- Keeps the front wall of a sheet-metal power supply box from bending, with no screw showing on the front.
- Datum: outer face of the front wall, counted backwards.
- Front wall: 1 mm sheet. A welded M4 stud points back from it, on a flange 5.5 mm across that ends at 2 mm; the thread goes on to 13 mm.
- Back wall: its outer face is at 250 mm. The cover's 1 mm lip lies on it and is held by an M4 × 10 screw from behind.
- It is put in just before the cover, from behind, through a round opening in the back wall of no more than 10 mm.
- Load: 100 N, pushing or pulling on the front wall.
- Mains wiring runs below it; dry indoor air.
- 200 a year.

Front wall and cover lip face each other across the whole box, so one straight bar between them does the job: 8 mm round 6061, sawn to 248 mm and tapped at both ends in a jig.

The length takes it from the stud's flange at 2 mm to the back wall's outer face at 250 mm. There the cover's lip closes over it, and the rear screw pulls lip, bar and front wall together.

Both ends have M4 threads 13 mm deep. The stud fills 11 mm of that, so the bar seats on the flange and not on the end of the thread. Round the thread 2 mm of wall remains.

Eight millimetres passes the opening easily and is stiff enough. Pushed from the front, the bar would buckle at about π² × 69,000 × 201/248² = 2,200 N, against 100 N. Steel would gain nothing, and bare aluminium needs no plating indoors. Being round, the bar is simply spun onto the stud by hand.

CAD program (OpenSCAD, mm):

```openscad
// Tie bar. It is passed through the back wall and screwed onto the front wall's stud.
//
// z = 0 is its front end, on the stud's flange, 2 mm behind the front wall's outer face; z runs backwards.

$fn = 96;
eps = 0.01;

THREAD = 4;
PITCH = 0.7;  // ISO metric coarse
BOX = [225, 250, 158];
BOX_T = 1;
TIE_D = 8;
STUD_L = 12;
STUD_FLANGE = [5.5, 1];

length = BOX[1] - BOX_T - STUD_FLANGE[1];

// A hole from z = 0 upwards.
module hole(diameter, depth) {
    translate([0, 0, -eps])
        cylinder(d = diameter, h = depth + eps);
}

// Blind thread, with its tap drill three pitches deeper.
module blind_tap(thread, pitch, depth) {
    hole(thread, depth);
    hole(thread - pitch, depth + 3 * pitch);
}

difference() {
    cylinder(d = TIE_D, h = length);
    blind_tap(THREAD, PITCH, STUD_L + 1);
    translate([0, 0, length])
        mirror([0, 0, 1])
            blind_tap(THREAD, PITCH, STUD_L + 1);
}
```
